Datum: x from the relay's coil end, y up from the circuit board, z from the middle.
- The body that carries every other piece of a four-contact safety relay.
- Eight terminals of 0.5 mm strip go in from the two long sides. Pins: x 16.19, 21.27, 32.70 and 37.78, z ±5.08. Their contact leaves rise from y 7.2 at x 23.25, 25.74, 34.94 and 37.43, z ±3.05.
- Four of the leaves need a stop just under their rivets, which sit at y 19.9.
- The coil's lower yoke, 7 mm wide and then 6, lies with its underside at y 2.84.
- A 1.2 mm pivot pin sits tight at x 15.7, y 12.4.
- A card slides along x with its underside at y 22 and needs guiding.
- The cover's skirt is 37.9 x 11.2 mm inside. From x 36 on, a rib in the cover, 1.1 mm thick, reaches down to y 19.2 in the middle.
- A drive housing stands over the armature, up to y 21.9, and screens it from the contacts above the base's own barrier. Its end wall, x 19.95 to 20.8, reaches into the base 5 mm wide, down to y 5.75.
- The bobbin's two feet, x 1.15 to 3.95 and z 2.65 to 5.45 on either side, reach down to y 2.84. They hold the coil pins, which meet the board at x 2.22, z ±5.08.
- The return spring's foot, a U of 4 mm wide strip, is squeezed in at x 29.35 to 30.95, down to y 3.5.
- Resin seals the underside from y 0.5 to 1.4, round a bare middle.
- Mains and 24 V circuits must stay apart, even if a leaf breaks.
- About 120 °C near the contacts. 1,000,000 a year.

One moulding in PBT-GF30 V0 holds all these positions in one tool, and the glass filling suits the heat.

The mould parts along the middle wall, so the terminal slots open sideways, the way the terminals go in. The slots are 0.48 mm wide for 0.5 mm strip, with flared mouths. Slides form the openings above and below.

The middle wall, 0.85 mm thick, parts the near and far contacts, and its top at y 21.95 is the card's rail. A barrier and a two-walled partition part the coil and the two contact stations.

Ribs at y 17.3 to 18.4 stop the fixed leaves below their rivets; ramps on the ribs lift the leaves as they are pushed in. Fences up to y 15.4 keep a broken leaf from its partner.

Two posts hold the pivot pin in 1.188 mm holes, a 0.012 mm press.

Two recesses core out the thick floor. The gate sits in a well 0.6 mm deep, so its stub stays off the cover.

CAD program (CadQuery, mm):

```python
"""Base."""

import cadquery as cq
from math import cos, radians, sin, tan

draft = 0.5
slope = tan(radians(draft))
wall = 0.85  # of the glass-filled mouldings
grip = 0.02
play = 0.05
ramp = 0.4  # lead-ins for the springs
length = 40
height = 24
width = 13.3
pin_gaps = (13.97, 5.08, 11.43, 5.08)
pin_x = [(length - sum(pin_gaps)) / 2 + sum(pin_gaps[:i]) for i in range(len(pin_gaps) + 1)]
pin_t = 0.5
pin_w = 0.9
pin_length = 3.5
base_x, base_half = (1.16, 38.84), 5.5
under_y, seal_y, ledge_y, floor_y = 0.5, 1.4, 3.3, 7
foot_x, foot_z, drive_x = 4, 2.6, (9.2, 20.8)
plateau_x, plateau_half, plateau_r = (3.6, 37.7), 3.1, 1
recess_x, recess_half, recess_y = ((19.6, 27.8), (32.4, 36.8)), 0.75, 4.3  # height above the board; the recesses go 3.8 into the underside
boss_x, boss_d, boss_h, dimple_d = 16.7, 2.6, 0.4, 0.6
post_w, post_top, post_r, post_z = 3, 14.5, 0.4, (4.3, 5.2)
eye_d, eye_z = 2.4, 5.3
pocket_x, pocket_y = (12, 19.1), 5.1  # room for the bobbin's flange and the armature
barrier_x, barrier_top = 21.8, 18
middle_end, middle_top, rail_end = 38.6, 20.4, 35.8
fork_half, fork_floor, fork_play, rib_half = 1.45, 19.2, 0.1, 0.55  # beyond the card the middle wall's top takes the cover's rib
partition_x, window_x, window_top, inner_half = (27.9, 33.3), (28.8, 32.4), 17.8, 5.25
core_out_x, core_out_y = (33, 33.6), (4.3, 6.3)
well_at, well_d, well_depth = (29.4, 4.2), 2.4, 0.6  # a well in the far side keeps the gate's vestige off the cover
fence_top, fence_t, fence_gap = 15.4, 0.88, 0.1
stop_y, stop_z = (17.3, 18.4), 4.8  # ribs that hold the fixed springs just under their rivets
tenon_half, tenon_y = 2.5, 5.7  # the housing's end wall reaches into the base
coil_x, pivot_x, pivot_y = 6.6, 15.7, 12.4
winding_half = 7.5
flange_t = 0.85
tag_z = 4
stake_d = 3
stake_h = 0.3
yoke_t = 1.21
yoke_half = 3.5
pole_half = 3
yoke_neck = 2 * yoke_half - pole_half
core_half = winding_half + flange_t
seat_y = pivot_y - core_half - yoke_t
pivot_d = 1.2
pivot_grip = 0.012
pivot_chamfer = 0.15
leaf_t = 0.2
lane_z = 3.05
root_y = 7.2
reach = 12.7
moving_lean, fixed_lean = 2.1, 1
ear_from = 7.2
ear_h = 0.65
rivet_h = 0.8
nc_follow = 0.3  # the NC's fixed spring follows so far before it meets its stop, less what the leaves bow
pair_gap = leaf_t + 2 * rivet_h + reach * (sin(radians(moving_lean)) + sin(radians(fixed_lean)))
crank_slope, crank_r, crank_z, tab_y, tab_z, first_upright = 12, 0.4, (4.4, 5.4), 5.2, 1.5, 23.6
cranks = {"long": (pin_x[1], first_upright, 2.75), "middle": (pin_x[2], first_upright + pair_gap, 2.5),
          "short": (pin_x[3], pin_x[4] - pair_gap, 2.9), "straight": (pin_x[4], pin_x[4], 0)}
lug_y, lug_z = (2.6, 3.8), 2.6  # the straight terminals are pressed in by a lug
peg_h = 0.3
leaf_x = {kind: upright - (pin_t + leaf_t) / 2 for kind, (_, upright, _) in cranks.items()}
NEAR, FAR = 1, -1
poles = [(NEAR, "middle", "long"), (FAR, "long", "middle"), (NEAR, "short", "straight"), (FAR, "short", "straight")]
card_y = (22, 22.85)
return_x = 30.9
return_t = 0.1
return_w = 4
return_clip = 1.5
return_foot = 3.5


def level(y):
    """A plane parallel to the circuit board, facing up."""
    return cq.Plane((0, y, 0), (1, 0, 0), (0, 1, 0))


def layer(z):
    """A plane parallel to the middle wall, facing the near side."""
    return cq.Plane((0, 0, z), (1, 0, 0), (0, 0, 1))


def across(half):
    return -half, half


def span(xs, ys, plane="XY"):
    """A rectangle between two x and two y."""
    (x0, x1), (y0, y1) = sorted(xs), sorted(ys)
    return cq.Workplane(plane).center((x0 + x1) / 2, (y0 + y1) / 2).rect(x1 - x0, y1 - y0)


def flared(xs, ys, plane, amount):
    """A block on a rectangle that widens by the draft as it rises."""
    (x0, x1), (y0, y1) = sorted(xs), sorted(ys)
    growth = 2 * amount * slope
    return (
        span(xs, ys, plane)
        .workplane(offset=amount)
        .rect(x1 - x0 + growth, y1 - y0 + growth)
        .loft()
    )


def around(centre, radius, angle):
    return centre[0] + radius * cos(radians(angle)), centre[1] + radius * sin(radians(angle))


def strip(kind, t, r, z):
    """The edge view of a terminal, t thick, whose corners have the inner radius r."""
    pin, upright, knee = cranks[kind]
    if pin == upright:
        return span((pin - t / 2, pin + t / 2), (-pin_length, floor_y), layer(z))
    bend = r + t / 2
    drop = bend * tan(radians(45 - crank_slope / 2))
    low = (pin + bend, knee - drop)
    high = (upright - bend, knee + (upright - pin) * tan(radians(crank_slope)) + drop)
    a, b, c = 180, 135 + crank_slope / 2, 90 + crank_slope
    return (
        cq.Workplane(layer(z))
        .moveTo(pin - t / 2, -pin_length)
        .lineTo(*around(low, r + t, a))
        .threePointArc(around(low, r + t, b), around(low, r + t, c))
        .lineTo(*around(high, r, c + 180))
        .threePointArc(around(high, r, b + 180), around(high, r, a + 180))
        .lineTo(upright - t / 2, floor_y)
        .lineTo(upright + t / 2, floor_y)
        .lineTo(*around(high, r + t, a + 180))
        .threePointArc(around(high, r + t, b + 180), around(high, r + t, c + 180))
        .lineTo(*around(low, r, c))
        .threePointArc(around(low, r, b), around(low, r, a))
        .lineTo(pin + t / 2, -pin_length)
        .close()
    )


def along(lean, distance):
    """The point so far up a leaf that leans toward the coil."""
    return -distance * sin(radians(lean)), distance * cos(radians(lean))


def base_pockets(top):
    """The base's openings from above, up to a height."""
    # the lower yoke is pressed in here
    pockets = (
        span((coil_x - yoke_half, coil_x + yoke_neck), across(yoke_half - grip / 2), level(seat_y))
        .extrude(top - seat_y)
        .union(span((coil_x, pivot_x + yoke_t / 2 - grip), across(pole_half - grip / 2), level(seat_y))
               .extrude(top - seat_y))
        .union(cq.Workplane(level(seat_y)).center(coil_x, 0).circle(stake_d / 2 + play).extrude(-stake_h - play))
    )
    for x, y in zip(pocket_x, (ledge_y, pocket_y)):  # drive room
        pockets = pockets.union(flared((0, x), across(post_z[0] - (floor_y - y) * slope), level(y), top - y))
    # seat of the return spring
    pockets = pockets.union(
        span((return_x + return_t / 2 - grip, return_x - return_clip - return_t / 2 + grip),
             across(return_w / 2 - grip / 2), level(floor_y - return_foot))
        .extrude(top - floor_y + return_foot)
    )
    # seat of the housing's end wall
    pockets = pockets.union(
        span((drive_x[1] - wall + grip / 2, drive_x[1] - grip / 2), across(tenon_half - grip / 2), level(tenon_y))
        .extrude(top - tenon_y)
    )
    # the housing comes down along the barrier
    pockets = pockets.union(
        flared((pocket_x[1] - wall, drive_x[1] + play), across(base_half + play),
               level(floor_y - play), top - floor_y + play)
    )
    # the partition is open at the top
    pockets = pockets.union(
        flared((window_x[0] + play, window_x[1] - play), across(inner_half - wall),
               level(window_top - play), top - window_top + play)
    )
    return pockets.union(
        span((rail_end, length), across(rib_half + fork_play - play), level(fork_floor)).extrude(top - fork_floor)
    )


def base_recesses():
    """Two oblong recesses core out the base between the near and far terminals."""
    first, second = (span(xs, across(recess_half), level(0)).extrude(recess_y, taper=draft) for xs in recess_x)
    return first.union(second)


def plateau():
    """The bare middle of the underside."""
    return (
        span(plateau_x, across(plateau_half), level(0))
        .extrude(seal_y)
        .edges("|Y")
        .fillet(plateau_r)
    )


def bearing_post(w):
    foot = floor_y - 1
    narrowing = (post_top - foot) * slope
    return (
        cq.Workplane(layer(post_z[0]))
        .polyline([(pivot_x - w / 2, foot), (pivot_x + w / 2, foot),
                   (pivot_x + w / 2 - narrowing, post_top), (pivot_x - w / 2 + narrowing, post_top)])
        .close()
        .extrude(post_z[1] - post_z[0])
        .edges("|Z and >Y")
        .fillet(post_r)
    )


def is_nc(moving, fixed):
    return leaf_x[fixed] < leaf_x[moving]


def between_leaves(moving, fixed, y, gap):
    """The two faces of a wall between a pole's leaves, a gap from the fixed one as it lies on its stop."""
    face = leaf_t / 2 + gap - along(fixed_lean, y - root_y)[0]
    if is_nc(moving, fixed):
        face += nc_follow * (y - root_y) / reach
        return leaf_x[fixed] + face, leaf_x[fixed] + face + fence_t
    return leaf_x[fixed] - face, leaf_x[fixed] - face - fence_t


def leaf_rib(xs, ys, end):
    """A rib from the middle wall out to a z, with a ramp on its first face that lifts the fixed spring as it is pushed in."""
    depth = abs(end)
    inward = 1 if xs[0] < xs[1] else -1
    edge = xs[0] + inward * depth * slope
    wedge = (
        cq.Workplane("XZ")
        .polyline([(edge + inward * ramp, depth),
                   (edge - inward * ramp, depth + ramp),
                   (edge - inward * 2 * ramp * sin(radians(draft)), depth - 2 * ramp * cos(radians(draft)))])
        .close()
        .extrude(-height)
    )
    rib = span(xs, ys).extrude(depth, taper=draft).cut(wedge)
    return rib if end > 0 else rib.mirror("XY")


def make_base():
    left, right = base_x
    base = (
        cq.Workplane("XY")
        .polyline([(left, under_y), (right, under_y), (right, floor_y), (drive_x[0], floor_y), (drive_x[0], ledge_y),
                   (left, ledge_y)])
        .close()
        .extrude(base_half, taper=draft)
    )
    # partition between the two contact stations
    base = base.union(span(partition_x, (floor_y - 1, middle_top)).extrude(inner_half, taper=draft))
    # barrier between drive and contacts
    base = base.union(
        span((drive_x[1] - play, barrier_x), (floor_y - 1, barrier_top)).extrude(inner_half, taper=draft)
    )
    # middle wall between the near and far contacts; the card rides on it
    base = (
        base
        .union(span((drive_x[1], middle_end), (floor_y - 1, stop_y[1])).extrude(wall / 2))
        .union(span((drive_x[1], rail_end), (floor_y - 1, card_y[0] - play)).extrude(wall / 2))
        .union(span((rail_end - wall, middle_end), (stop_y[1] - play, middle_top - play)).extrude(fork_half))
        .cut(flared(window_x, (floor_y, window_top), "XY", base_half))
    )
    # bearing post
    base = (
        base
        .union(bearing_post(post_w))
        .union(cq.Workplane(layer(post_z[1])).center(pivot_x, pivot_y).circle(eye_d / 2).extrude(eye_z - post_z[1]))
        .copyWorkplane(cq.Workplane("XY", origin=(pivot_x, pivot_y, eye_z)))
        .cskHole(pivot_d - pivot_grip, pivot_d + 2 * pivot_chamfer, 82, depth=eye_z)
    )
    # terminal slots, open to the side
    for kind in cranks:
        base = base.cut(strip(kind, pin_t - grip, crank_r + grip / 2, crank_z[0]).extrude(base_half))
    # the coil pin passes at the corner
    corner = layer(tag_z - pin_w / 2 - 2 * play)
    base = (
        base
        .cut(span((0, pin_x[0] + pin_t), (0, floor_y), corner).extrude(base_half))
        .cut(span(core_out_x, core_out_y, corner).extrude(base_half))
    )
    # room for the bobbin's foot
    base = base.cut(span((0, foot_x), (seat_y, floor_y), layer(foot_z)).extrude(base_half))
    base = base.cut(
        cq.Workplane(layer(lug_z))
        .center(pin_x[4], sum(lug_y) / 2)
        .rect(pin_t - grip, lug_y[1] - lug_y[0] - grip)
        .extrude(base_half)
    )
    flare = ramp * tan(radians(25))
    for kind in cranks:  # each slot has a flared mouth
        inner = strip(kind, pin_t - grip, crank_r + grip / 2, base_half - ramp / 2)
        outer = strip(kind, pin_t - grip + 2 * flare, crank_r + grip / 2 - flare, base_half + ramp / 2)
        base = base.cut(cq.Workplane(obj=cq.Solid.makeLoft([inner.val(), outer.val()])))
    for _, upright, _ in cranks.values():  # room for the leaf on each upright
        base = base.cut(
            flared((upright - pin_t / 2 - peg_h - play, upright + pin_t / 2), (tab_y, floor_y + play),
                   layer(tab_z - play), base_half)
        )
    base = base.mirror("XY", union=True)
    # well for the gate
    base = base.cut(
        cq.Workplane(layer(-base_half)).center(*well_at).circle(well_d / 2).extrude(well_depth, taper=10)
    )
    for side, moving, fixed in poles:  # a fence keeps a broken leaf from its partner, and a rib stops the fixed spring
        base = (
            base
            .union(leaf_rib(between_leaves(moving, fixed, root_y + ear_from, ear_h + fence_gap),
                            (floor_y - 2 * play, fence_top), side * inner_half))
            .union(leaf_rib(between_leaves(moving, fixed, stop_y[1], -lane_z * slope), stop_y, side * stop_z))
        )
    # channel for the seal
    base = base.cut(span((0, length), across(width), level(0)).extrude(seal_y).cut(plateau()))
    boss = (
        cq.Workplane(level(under_y - boss_h))
        .center(boss_x, 0)
        .circle(boss_d / 2)
        .extrude(2 * boss_h)
        .faces("<Y")
        .edges()
        .fillet(0.75 * boss_h)
    )
    dimple = cq.Workplane(level(0)).center(boss_x, 0).circle(dimple_d / 2).extrude(under_y - boss_h / 2)
    return base.union(boss).cut(dimple).cut(base_pockets(height)).cut(base_recesses())


result = make_base()
```
